Two identical pins join the moving parts of a ratcheting hand cutter. Both cross a cast aluminium fork, 24 mm over its outer faces, with 5.0 mm holes in walls 3.3 mm thick.

- At the first place the pin turns in a steel sleeve, 5.0 mm bore, 16.4 mm long, centred in the fork.
- At the second it carries a steel pawl with two legs, each 2.5 mm thick, 16 mm over the outside, with 5.1 mm holes.
- Load across the pin: up to 2,350 N, at every squeeze.
- The pin goes in from one side, must not work out, and must be removable for repair.
- Wet and dusty use.
- 200,000 a year, two in each tool.

A plain headed pin with a clip goes in from one side and comes out again, which a riveted pin would not. The shank is 4.9 mm, for 0.1 mm of play in the fork. Shear is only 2,350 / (2 × 18.9) = 62 MPa, so bending governs: each pawl leg's 1,175 N acts 3.6 mm from the middle of the fork's wall, and 1,175 × 3.6 / 11.6 = 365 MPa. Bolt steel 23MnB4, cold headed and then hardened, takes that and resists wear.

The head is 8 mm wide and a low 2.2 mm dome. At the other end a rolled groove, 4 mm in diameter and 0.75 mm wide, takes a standard 0.7 mm E-clip. It starts 24.5 mm under the head, so the clip leaves 0.5 mm of end play over the fork. Behind it 1.3 mm of shank backs the clip, with a 0.4 mm chamfer to find the holes.

The model, in CadQuery:

```python
"""Handle pin."""

import cadquery as cq

PIN = 5
LINK_PIN = 4
PLAY = 0.1  # of a pin in its holes
PIN_HEAD = (8, 2.2)
E_CLIPS = {PIN: (4, 9, 0.7), LINK_PIN: (3.2, 7, 0.6)}  # DIN 6799: groove, outside, thickness
FORK = 12
UPPER_LINK = 1.5
UPPER_GAP = 2.5


def pin_sizes(size):
    """Shank diameter, and where under the head the clip's groove starts and ends and the pin ends."""
    grip = 2 * FORK + 0.5 if size == PIN else UPPER_GAP + 2 * UPPER_LINK + 0.3
    groove_end = grip + E_CLIPS[size][2] + 0.05
    return size - PLAY, -grip, -groove_end, -groove_end - 1.3


size = PIN
head = PIN_HEAD

d, start, end, tip = pin_sizes(size)
r, groove = d / 2, E_CLIPS[size][0] / 2

# the head's domed top, centred on the axis
head_r, rise = head[0] / 2, head[1] - 0.5
dome = (head_r**2 + rise**2) / (2 * rise)
dome_mid = (head_r / 2, head[1] - dome + (dome**2 - (head_r / 2) ** 2) ** 0.5)

result = (
    cq.Workplane("XZ")
    .moveTo(0, head[1])
    .lineTo(0, tip)
    .lineTo(r - 0.4, tip)
    .lineTo(r, tip + 0.4)
    .lineTo(r, end)
    .lineTo(groove, end)
    .lineTo(groove, start)
    .lineTo(r, start)
    .lineTo(r, 0)
    .lineTo(head_r, 0)
    .lineTo(head_r, 0.5)
    .threePointArc(dome_mid, (0, head[1]))
    .close()
    .revolve(360, (0, 0, 0), (0, 1, 0))
)
```
